Every converter needs a rating plate, 30,000 a year. The largest smooth surface is the cured epoxy on its underside, a flat of about 69 x 53 mm surrounded by the housing's rim. The epoxy creeps up the rim as it cures, so the outer 5 mm can't be trusted to be flat.

The unit is bolted with this side against a panel, which lies 1.5 mm from the epoxy. The plate must not touch it. Water and salt get in behind, and the surface may reach 95 °C. The plate should stay readable when a failed unit is taken down years later.

Between the unit and the panel nothing rubs on the plate, so it needs to resist only water, salt and warmth. Self-adhesive polyester film does that, and paper would not. It is die-cut from roll.

At 50 x 35 mm and centred, it keeps 9 mm from the rim on every side, well inside the flat part of the epoxy. The corners have a 2 mm radius, because a sharp corner is where film starts to peel. The film is 0.1 mm thick, which leaves 1.4 mm to the panel.

The part in CadQuery (millimetres):

```python
"""Label."""

import cadquery as cq

LABEL_SIZE, LABEL_T, LABEL_R = (50, 35), 0.1, 2

result = (
    cq.Workplane("XY")
    .rect(*LABEL_SIZE)
    .extrude(LABEL_T)
    .edges("|Z")
    .fillet(LABEL_R)
)
```
